- Closes the dry pod of a pool robot, over battery and electronics, and hangs the pod from the dome.
- Datum: pod axis, z from the pool floor.
- Pod rim: Ø117.8 outside, 3 thick, top at z = 138.1. Ten screw posts at radius 64.5, every 30°, tops at z = 135; none on ±X, where motors sit.
- Four dome bosses, Ø6.6, at radius 68 and 45° to X, end at z = 143. Pod weight: 20 N.
- A rubber power button rests at z = 167 on the axis, over a Ø35 switch board. A ring clamps its rim with four 2.9 screws at radius 25, 45° to X. Two lamps on the board shine up through the tower's roof.
- Charge socket M8 at x = −36.5, z = 168. Also a relief valve M8, two M3 water electrodes, well apart, and a leak-test hole that a 2.9 screw shuts.
- Depth 3 m: 305 N inward. Venting cell, 0.5 bar: 510 N outward.
- 50,000 a year.

A venting cell is the worst case: 510 N lifts the lid, and the squeezed O-ring, at the usual 70 Shore, adds about 2 N/mm, or 715 N. That makes about 123 N a screw on average and 153 N at the four beside the motors. Flame-retardant PC-ABS suits a cover over lithium cells, and moulding brings towers, lips and sockets in one piece.

An O-ring 110 × 2.5 is stretched on the inner lip and squeezed to 1.9 mm, or 24 %. Over the motors the screws are 64.5 mm apart. A 3 mm plate would bow there, so a curved beam, 2.4 × 12 mm, runs past two screws on each side. With 3.4 N/mm along the edge, 1.4 from the gas and 2 from the O-ring, it sees at most about 31 MPa; PC-ABS yields near 55. I estimate 0.35 mm of lift, as the O-ring eases when the lid rises, against 0.6 mm of squeeze; to be tested, also on a lid that has crept under the O-ring's steady push.

The dome's bosses stand in 9 mm sockets, each with a gusset toward the middle. The button and socket towers are hollow, so the core fills them. The electrodes stand 82 mm apart on pillars 8 mm high, which shed water so that a wet lid does not pass for a full pool.

The part in CadQuery (millimetres):

```python
"""Pod lid."""

import math
import cadquery as cq

DRAFT = 0.7  # degrees, on moulded walls, ribs and bosses
BOSS_D, PILOT_D, CLEAR_D = 6.6, 2.4, 3.2  # for 2.9 thread-forming screws
COVER_X = -36.5
POD_Z, POD_TOP, POD_R, POD_WALL = 13, 138.1, 57.4, 3
LID_Z = 140
LID_T = 3
LID_SEAT = 135
LID_RIB_R, LID_RIB_W, LID_RIB_H, LID_RIB_ARC = 59.2, 2.4, 12, 130  # beams over the seal where the motor ports leave no room for a screw
LID_SCREW_R, LID_SCREW_TURNS = 64.5, [t + h for t in (30, 60, 90, 120, 150) for h in (0, 180)]
MOUNT_R, MOUNT_D, MOUNT_H, MOUNT_TURNS = 68, 11, 9, (45, 135, 225, 315)  # sockets that take the dome's bosses
TOWER_R = 20.5
TOWER_Z = 167
RING_SCREW_R = 25
WELL_R = 5
LAMPS, LAMP_WINDOW_D = [(-8, 8), (8, -8)], 4.5  # windows in the tower's roof, under the diaphragm
SOCKET_Z, SOCKET_TOWER_R = 168, 13
ELECTRODES = [(22, -41), (22, 41)]
ELECTRODE_Z = 151
TEST_PORT, RELIEF_PORT, GLAND_DEPTH = (-12, -42), (-19, 39), 1.15
BOARD_T = 1.6
KEY_HOLES = [(0, -14.6), (0, 14.6)]
SWITCH_H = 9.5
SWITCH_GAP = 0.3
KEY_Z = TOWER_Z - SWITCH_GAP - SWITCH_H - BOARD_T


def sin(degrees):
    return math.sin(math.radians(degrees))


def cos(degrees):
    return math.cos(math.radians(degrees))


def tan(degrees):
    return math.tan(math.radians(degrees))


def polar(radius, turn):
    return radius * cos(turn), radius * sin(turn)


def pod_r(z):
    return POD_R + (z - POD_Z) * tan(DRAFT)


ENDS = (0, 180)
RING_SCREWS = [polar(RING_SCREW_R, 45 + 90 * k) for k in range(4)]
LID_SCREWS = [polar(LID_SCREW_R, t) for t in LID_SCREW_TURNS]
MOUNTS = [polar(MOUNT_R, t) for t in MOUNT_TURNS]


def turned(*profile, arc=360):
    """A profile of (radius, z) revolved about Z."""
    return cq.Workplane("XZ").polyline(profile).close().revolve(arc, (0, 0, 0), (0, 1, 0))


def post(d, root, tip, draft=DRAFT):
    """A boss, pin or hole: d across at its root, and narrower by the draft at its tip."""
    return turned((0, root), (d / 2, root), (d / 2 - abs(tip - root) * tan(draft), tip), (0, tip))


def pilot(mouth, floor, d=PILOT_D):
    """The cored hole for a thread-forming screw, with its lead-in."""
    lead = math.copysign(0.4, floor - mouth)
    return turned((0, mouth), (d / 2 + 0.4, mouth), (d / 2, mouth + lead), (d / 2 - abs(floor - mouth) * tan(0.55), floor), (0, floor))


def gland(face):
    """The hole for an M8 fitting in a wall of the lid, with the seat of its O-ring 8 x 1.5."""
    return turned((0, face - LID_T), (4.05, face - LID_T), (4.05, face - GLAND_DEPTH), (5.9, face - GLAND_DEPTH), (5.9, face), (0, face))


def at(points, body):
    """Copies of a body at points in XY."""
    return cq.Workplane("XY").pushPoints(points).eachpoint(lambda loc: body.val().moved(loc))


def turn(body, degrees):
    return body.rotate((0, 0, 0), (0, 0, 1), degrees)


LID_LIP_R = pod_r(POD_TOP) - POD_WALL - 0.3  # holds the O-ring 110 x 2.5, stretched by 1%; the outer lip centres the lid

top, outer, inner = LID_Z + LID_T, pod_r(LID_SEAT) + 0.2, LID_LIP_R

r, half = LID_RIB_R, LID_RIB_W / 2
beam = turn(
    turned((r - half, top), (r + half, top), (r + half - 0.2, top + LID_RIB_H), (r - half + 0.2, top + LID_RIB_H), arc=LID_RIB_ARC),
    -LID_RIB_ARC / 2,
)

foot = RING_SCREW_R + 6
web = (
    cq.Workplane("XZ")
    .polyline([(foot, top), (MOUNT_R, top), (MOUNT_R, top + MOUNT_H), (LID_RIB_R - 8, top + MOUNT_H), (foot, top + 1)])
    .close()
    .extrude(LID_RIB_W, both=True)
)
gusset = (
    cq.Workplane("XY", origin=((foot + MOUNT_R) / 2, 0, top))
    .rect(MOUNT_R - foot, LID_RIB_W)
    .extrude(MOUNT_H, taper=DRAFT)
    .intersect(web)
)

lid = cq.Workplane("XY", origin=(0, 0, LID_Z)).circle(outer + 1.5).extrude(LID_T)
for reach, width, turns in ((LID_SCREW_R, 8.6, LID_SCREW_TURNS), (MOUNT_R, MOUNT_D + 0.4, MOUNT_TURNS)):
    ear = cq.Workplane("XY", origin=(reach - 6, 0, LID_Z)).slot2D(12 + width, width).extrude(LID_T)
    for t in turns:
        lid = lid.union(turn(ear, t))

lip = LID_SEAT + 0.5
lid = lid.union(turned((outer, LID_Z), (outer + 1.5, LID_Z), (outer + 1.42, lip), (outer + 0.45, lip), (outer + 0.06, lip + 0.5)))
lid = lid.union(turned((inner, LID_Z), (inner - 2, LID_Z), (inner - 1.9, lip), (inner - 1, lip), (inner - 0.03, POD_TOP)))  # the ring rolls on over its cone
lid = lid.union(at(LID_SCREWS, post(5.6, LID_Z, LID_SEAT)))
lid = lid.cut(at(LID_SCREWS, post(CLEAR_D, LID_SEAT, top, -DRAFT)))

for t in ENDS:
    lid = lid.union(turn(beam, t))
for t in MOUNT_TURNS:
    lid = lid.union(turn(gusset, t))

socket = turned(
    (0, LID_Z),
    (CLEAR_D / 2, LID_Z),
    (CLEAR_D / 2, top),
    (BOSS_D / 2 + 0.15, top),
    (BOSS_D / 2 + 0.27, top + MOUNT_H - 0.8),
    (BOSS_D / 2 + 0.9, top + MOUNT_H),
    (0, top + MOUNT_H),
)
lid = lid.union(at(MOUNTS, post(MOUNT_D, top, top + MOUNT_H))).cut(at(MOUNTS, socket))

# button tower
lid = lid.union(post(2 * TOWER_R, TOWER_Z, top, -DRAFT))
lid = (
    lid.union(at(RING_SCREWS, post(BOSS_D - 0.6, TOWER_Z, top, -DRAFT)))
    .cut(at(RING_SCREWS, pilot(TOWER_Z, TOWER_Z - 10.5)))
    .cut(at(RING_SCREWS, post(2.8, LID_Z, TOWER_Z - 13)))
)
spread = 2 * (TOWER_Z - top) * tan(DRAFT)
lid = lid.union(
    cq.Workplane("XY", origin=(0, 0, top))
    .polarArray(TOWER_R + 1, 45, 360, 4)
    .rect(3 + spread, 1.8 + spread)
    .extrude(TOWER_Z - top, taper=DRAFT)
)
lid = lid.cut(
    turned(
        (0, LID_Z),
        (TOWER_R - 2.1, LID_Z),
        (TOWER_R - 2.5, TOWER_Z - 2.6),
        (WELL_R + 0.3, TOWER_Z - 2.6),
        (WELL_R + 0.2, TOWER_Z),
        (0, TOWER_Z),
    )
)
lid = lid.cut(at(LAMPS, post(LAMP_WINDOW_D, TOWER_Z, TOWER_Z - 2.6, -DRAFT)))
lid = lid.union(at(KEY_HOLES, post(4.4, TOWER_Z - 2, KEY_Z + BOARD_T)))
lid = lid.cut(at(KEY_HOLES, pilot(KEY_Z + BOARD_T, TOWER_Z - 3, 1.8)))

# socket tower
cover = [(COVER_X, 0)]
lid = (
    lid.union(at(cover, post(2 * SOCKET_TOWER_R, SOCKET_Z, top, -DRAFT)))
    .cut(at(cover, turned((0, LID_Z), (SOCKET_TOWER_R - 2.1, LID_Z), (SOCKET_TOWER_R - 2.5, SOCKET_Z - LID_T), (0, SOCKET_Z - LID_T))))
    .cut(at(cover, gland(SOCKET_Z)))
)

lid = lid.cut(at([RELIEF_PORT], gland(top)))
lid = lid.union(at(ELECTRODES, post(8.2, ELECTRODE_Z, top, -DRAFT)))
lid = lid.cut(at(ELECTRODES, post(3.1, ELECTRODE_Z, LID_Z, -DRAFT)))
lid = lid.union(at([TEST_PORT], post(BOSS_D, LID_Z, LID_Z - 4)))
lid = lid.cut(at([TEST_PORT], pilot(top, LID_Z - 4)))

result = lid
```
